Weed and gravel must be kept from a bait boat's propeller without starving it of water. The guard hangs in a recess under the stern of a float.

Datum: the shaft's axis at the recess's front wall; x sideways, y aft, z up, mm. The recess's flat roof is at z 26 and has four blind 2.3 pilot holes, at x ±24, y 9 and 121. A sleeve 15.6 in diameter surrounds the shaft to y 15, then a 12 tube to y 46. The propeller is 42 across and turns between y 47 and 61, with its nut ending at y 65.

The ground is at z -30. The boat normally stands on its keels, but a stone may put half its laden weight, 35 N, on one guard. Stay within 42 of the axis inboard, 49 outboard and 150 aft. We build 20,000 a year, for fresh water.

A cage must be open enough for flow and tough enough for stones. Polypropylene bends and springs back, so I mould the cage in it with 2 mm walls.

- The floor stands 1 mm off the ground, so the keels carry the boat on flat ground. It rises aft and leaves about 2 mm under the blade tips.
- Floor slots are 8 mm wide at 12 mm pitch, which leaves bars of about 4 mm. The last row runs up the sloping back, where the jet leaves.
- Each side has six slots, 30 x 5 mm, to feed the propeller from beside.
- The outer floor slots lie under the screw holes, so a driver reaches the screws through them.
- A raised rim stiffens each slotted side and reaches 41 mm from the axis.
- The front wall is notched for the sleeve, so the guard comes off downward with the shaft in place.

A floor as thin as the walls is too weak for the stone. With 35 N on one 4 x 2 mm bar beside a 30 mm slot, even rigid ends leave 35 x 30 / 8 = 131 N mm and 49 MPa, where polypropylene yields at about 30, so such a floor can be pushed into the blades. The bars of the floor are therefore 4 mm deep, those aft of the second cross bar, which run 40 mm before they turn up the back, 5 mm deep all the way up, and the two cross bars between the slot rows 8 mm deep from wall to wall, all thickened inward. Even on loose ends the 30 mm bar then sees 25 MPa, the 40 mm one 21 and a cross bar 13, and the load takes about 1 of the 2 mm left under the blade tips.

The part in CadQuery (millimetres):

```python
"""Guard. x = 0 is the shaft's axis; z = 0 is the ground, 30 below that axis; y = 0 is 0.5 aft of the recess's front wall."""

import cadquery as cq
from math import hypot

PORT, STARBOARD = 1, -1
SIDES = (PORT, STARBOARD)
WALL = 2.5
DRAFT = 1
CLEAR_D = 3.4
STEP_Z = 56
SHAFT_Z = 30
GUARD_W, GUARD_L, GUARD_FLOOR_L, GUARD_FOOT, GUARD_WALL, GUARD_R = 69, 128, 112, 1, 2, 4
GUARD_RISE = [(40, GUARD_FOOT), (GUARD_FLOOR_L, 7)]
GUARD_SCREWS = [(side * 24, y) for side in SIDES for y in (8.5, GUARD_L - 7.5)]
GUARD_SLOT_W, GUARD_SLOT_PITCH, GUARD_SLOTS = 8, 12, [(3.4, 34), (38, 68), (72, GUARD_L + 2)]
GUARD_BAR_H, GUARD_CROSS_H = (4, 5), 8  # depth of the floor's bars, ahead of the second cross bar and aft of it, and of the cross bars: they bear a stone
GUARD_FRAME, GUARD_FRAME_X, GUARD_FRAME_T = [(7.6, 3), (88, 15), (88, STEP_Z), (7.6, STEP_Z)], 41, 2.6  # the raised rim on each side
GUARD_LOBES, LOBE_T = [(4, 31), (34, 53)], 4.2
GUARD_GILLS, GILL_L, GILL_H = [(y, z) for y in (16, 50) for z in (24, 35, 46)], 30, 5  # from y, at z


def inset(points, by):
    """An anticlockwise polygon with each edge moved inward."""
    lines = []
    for a, b in zip(points, [*points[1:], points[0]]):
        length = hypot(b[0] - a[0], b[1] - a[1])
        nx, ny = (a[1] - b[1]) / length, (b[0] - a[0]) / length
        lines.append((nx, ny, nx * a[0] + ny * a[1] + by))
    return [((c * e - b * f) / (a * e - b * d), (a * f - c * d) / (a * e - b * d)) for (a, b, c), (d, e, f) in zip([lines[-1], *lines], lines)]


def rounded_polygon(points, radius):
    return cq.Sketch().polygon([*points, points[0]]).vertices().fillet(radius)


def rounded_rect(w, h, radius):
    return cq.Sketch().rect(w, h).vertices().fillet(radius)


def guard_side(t):
    """The cage's y, z outline, t below the skin: along the floor, up the back and forward again."""
    (y0, z0), (y1, z1) = GUARD_RISE
    return inset([(-20, z0), (y0, z0), (y1, z1), (2 * GUARD_L - y1, 2 * STEP_Z - z1), (-20, 2 * STEP_Z - z1)], t)


def guard_body(t=0):
    """The guard's cage, t below the skin."""
    side = cq.Workplane("YZ").polyline(guard_side(t)).close().extrude(60, both=True)
    return (
        cq.Workplane("YX", origin=(0, (t + GUARD_L + 20) / 2, STEP_Z))
        .placeSketch(rounded_rect(GUARD_L + 20 - t, GUARD_W - 2 * t, GUARD_R - t))
        .extrude(STEP_Z + 1, taper=DRAFT)
        .intersect(side)
    )


def guard_room():
    """The room inside the cage, above the bars and cross bars of its floor."""
    (y0, z0), (y1, z1) = GUARD_RISE
    (_, a), (b, c), (d, _) = GUARD_SLOTS  # the cross bars lie from a to b and from c to d
    (fore, aft), cross = GUARD_BAR_H, GUARD_CROSS_H
    over = lambda y, h: (y, z0 + max(0, y - y0) * (z1 - z0) / (y1 - y0) + h)
    floor = [over(y, h) for y, h in ((-15, fore), (a - 0.4, fore), (a - 0.3, cross), (b + 0.3, cross), (b + 0.4, fore), (y0, fore),
                                     (c - 0.4, fore), (c - 0.3, cross), (d + 0.3, cross), (d + 0.4, aft))]
    above = cq.Workplane("YZ").polyline([*floor, *guard_side(aft)[2:]]).close().extrude(60, both=True)
    return guard_body(GUARD_WALL).intersect(above)


def guard_gills():
    """The slots of the guard's port wall."""
    gills = (
        cq.Sketch()
        .push([(z, y + GILL_L / 2) for y, z in GUARD_GILLS])
        .rect(GILL_H, GILL_L)
        .reset()
        .vertices()
        .fillet(2)
    )
    return cq.Workplane("ZY", origin=(GUARD_W / 2 + 1, 0, 0)).placeSketch(gills).extrude(6, taper=2)


def guard_notch():
    half = [(6, SHAFT_Z - 9), (9, SHAFT_Z - 5), (10, STEP_Z + 2)]
    return (
        cq.Workplane("XZ", origin=(0, 3.5, 0))
        .polyline([*half, *((-x, z) for x, z in reversed(half))])
        .close()
        .extrude(4.5)
    )


def make_guard():
    root = GUARD_W / 2 - 1.5
    opening = [(z, y) for y, z in reversed(inset(GUARD_FRAME, GUARD_FRAME_T))]
    rim = (
        cq.Workplane("YZ", origin=(root, 0, 0))
        .placeSketch(rounded_polygon(GUARD_FRAME, 4))
        .extrude(GUARD_FRAME_X - root, taper=2)
        .cut(
            cq.Workplane("ZY", origin=(GUARD_FRAME_X, 0, 0))
            .placeSketch(rounded_polygon(opening, 2))
            .extrude(GUARD_FRAME_X - root, taper=2)
        )
    )
    guard = guard_body().union(rim).union(rim.mirror("YZ"))
    for z0, z1 in GUARD_LOBES:
        lobe = (
            cq.Workplane("YZ", origin=(root - 2.2, 1.4 + LOBE_T / 2, (z0 + z1) / 2))
            .placeSketch(rounded_rect(LOBE_T, z1 - z0, 2))
            .extrude(GUARD_FRAME_X - root + 2.2, taper=1)
            .faces(">X")
            .edges()
            .fillet(1.5)
        )
        guard = guard.union(lobe).union(lobe.mirror("YZ"))
    guard = guard.cut(guard_room())

    # Lugs for the screws; the front ones stand on tall posts
    posts = (
        cq.Workplane("XY", origin=(0, 0, 2))
        .pushPoints([(x, (1.2 + 5.5) / 2) for x, y in GUARD_SCREWS if y < GUARD_L / 2])
        .rect(2 * 3.9, 5.5 - 1.2)
        .extrude(STEP_Z - WALL - 2, taper=0.6)
    )
    guard = guard.union(posts)

    # The slots of the guard's floor, which run up its back. A driver reaches the screws through them.
    for y0, y1 in GUARD_SLOTS:
        slots = (
            cq.Workplane("XY", origin=(0, (y0 + y1) / 2, 0))
            .rarray(GUARD_SLOT_PITCH, 1, 5, 1)
            .rect(GUARD_SLOT_W, y1 - y0)
            .extrude(STEP_Z - WALL, taper=0.6)
        )
        guard = guard.cut(slots)
    gills = guard_gills()
    guard = guard.cut(gills).cut(gills.mirror("YZ")).cut(guard_notch())

    lugs = (
        cq.Workplane("XY", origin=(0, 0, STEP_Z - WALL))
        .pushPoints([(x, y - 1.5 if y < GUARD_L / 2 else y + 1.5) for x, y in GUARD_SCREWS])
        .rect(2 * 3.3, 3.6 + 6.6)
        .extrude(WALL)
    )
    holes = (
        cq.Workplane("XY", origin=(0, 0, STEP_Z - WALL - 0.1))
        .pushPoints(GUARD_SCREWS)
        .circle(CLEAR_D / 2)
        .extrude(WALL + 1.1)
    )
    return guard.union(lugs).cut(holes)


result = make_guard()
```
